- A rigid oil line along the back of a crusher arm's first section, between a hose at the shoulder and one that bows over the next joint.
- Datum: shoulder pin at (0, 0), next joint's pin at (4600, 0), y towards the back.
- The back's outer face runs from (600, 685) to (2630, 1115) and on to (4305, 290); the middle corner is rounded to 700 mm, and so is the first, where the face curves away from the line below x = 762.
- Clamps on the back at x = 1000, 2150 and 3200 hold the line's axis 35 mm off the plate. A fourth, at (4003, 889), holds it rising at 53°.
- The shoulder hose joins near (613, 724), in line with the back. The other joins near (4227, 959), pointing 12° downwards.
- Each fitting grips the line's outside over 20 mm.
- Oil: 23 MPa; 180 L/min out, up to 260 L/min back.
- Falling stones, outdoor weather. Eighteen a year.

Pressure and flow fix the section. Hydraulic tube of 30 × 3 mm sees 23 × 24 / (2 × 3) = 92 MPa in its wall. Its 24 mm bore passes 180 L/min at 6.6 m/s. At 260 L/min that rises to 9.6 m/s, which I accept for a return.

One bent piece runs from hose to hose, so no joint lies out on the arm. Over the back's corner the tube follows the plate at a constant 35 mm, which makes that bend 735 mm in radius.

Past the last clamp on the back it turns up by 79° and then over by 65°, both at 90 mm, three times its diameter. This lifts the hose's start to y = 959, so the hose can bow over the joint instead of scraping the plate. Straight ends remain beyond the bends for the cutting-ring fittings.

The model, in CadQuery:

```python
"""Boom tube."""

import math
import cadquery as cq


class Around:
    def __init__(self, centre, r):
        self.centre, self.r = centre, r


class Leg:
    def __init__(self, start, end, way, turn, radius):
        self.start, self.end, self.way, self.turn, self.radius = start, end, way, turn, radius


ORIGIN = (0, 0)
SLIP = 1.5
BOOM_FLANGE = 20
FOOT_TUBE_D = 280
BOOM_BOX = [Around(ORIGIN, (FOOT_TUBE_D + SLIP) / 2 + BOOM_FLANGE), (60, -330, 220), (2330, -50, 400),
            (4305, -285), (4305, 290), (2630, 1115, 700), (600, 685, 700)]
TUBE_D = 30
TUBE_WALL = 3
TUBE_BEND = 90
TUBE_RISE = 35


def polar(r, angle, about=ORIGIN):
    return (about[0] + r * math.cos(math.radians(angle)), about[1] + r * math.sin(math.radians(angle)))


def heading(a, b):
    return math.degrees(math.atan2(b[1] - a[1], b[0] - a[0]))


def beside(a, b, x, off=0):
    """The point of the line a-b that has this x, moved off to the line's right."""
    return polar(off, heading(a, b) - 90, (x, a[1] + (b[1] - a[1]) * (x - a[0]) / (b[0] - a[0])))


def course(nodes, closed=True):
    """The straight legs of an outline; each is followed by a turn (degrees, left positive) of some radius."""
    spots = [(n.centre, n.r) if isinstance(n, Around) else (n[:2], 0) for n in nodes]
    lines = []
    for (a, ra), (b, rb) in zip(spots, spots[1:] + spots[:closed]):
        way = heading(a, b) - math.degrees(math.asin((rb - ra) / math.dist(a, b)))
        lines.append([polar(ra, way - 90, a), polar(rb, way - 90, b), way, 0, 0])
    for k in range(len(lines) - (not closed)):
        line, after, node = lines[k], lines[(k + 1) % len(lines)], nodes[(k + 1) % len(nodes)]
        if isinstance(node, Around):
            line[3:] = (after[2] - line[2]) % math.copysign(360, node.r), abs(node.r)
        else:
            line[3:] = (after[2] - line[2] + 180) % 360 - 180, node[2] if len(node) > 2 else 0
            trim = line[4] * math.tan(math.radians(abs(line[3]) / 2))
            line[1], after[0] = polar(-trim, line[2], line[1]), polar(trim, after[2], after[0])
    return [Leg(*line) for line in lines]


def on_leg(box, index, x, off=0):
    """A point on one straight of a box, moved off outwards."""
    leg = course(box)[index]
    return beside(leg.start, leg.end, x, off)


def trace(legs):
    """The lines and arcs of legs."""
    line = cq.Workplane("XY").moveTo(*legs[0].start)
    for leg, after in zip(legs, legs[1:] + [None]):
        line = line.lineTo(*leg.end)
        if after and leg.radius:
            line = line.tangentArcPoint(after.start, relative=False)
    return line.wire()


def tube_corner(box, index, off):
    """The corner of a tube that follows a box over the bend after one of its legs."""
    leg = course(box)[index]
    return (*polar(off / math.cos(math.radians(leg.turn / 2)), leg.way + leg.turn / 2 - 90, box[(index + 1) % len(box)][:2]), leg.radius + off)


def boom_run(start, tail):
    """The foot end stands free over the boom's curve."""
    crest = (4080, 990)
    return [on_leg(BOOM_BOX, 5, start, TUBE_RISE), tube_corner(BOOM_BOX, 4, TUBE_RISE), (*on_leg(BOOM_BOX, 4, 3760, TUBE_RISE), TUBE_BEND),
            (*crest, TUBE_BEND), polar(tail, -12, crest)]


nodes = boom_run(620, 150)
d = TUBE_D
wall = TUBE_WALL

legs = course(nodes, False)
end_plane = cq.Plane(origin=(*legs[0].start, 0), xDir=(0, 0, 1), normal=(*polar(1, legs[0].way), 0))

result = (
    cq.Workplane(end_plane)
    .circle(d / 2)
    .circle(d / 2 - wall)
    .sweep(trace(legs))
)
```
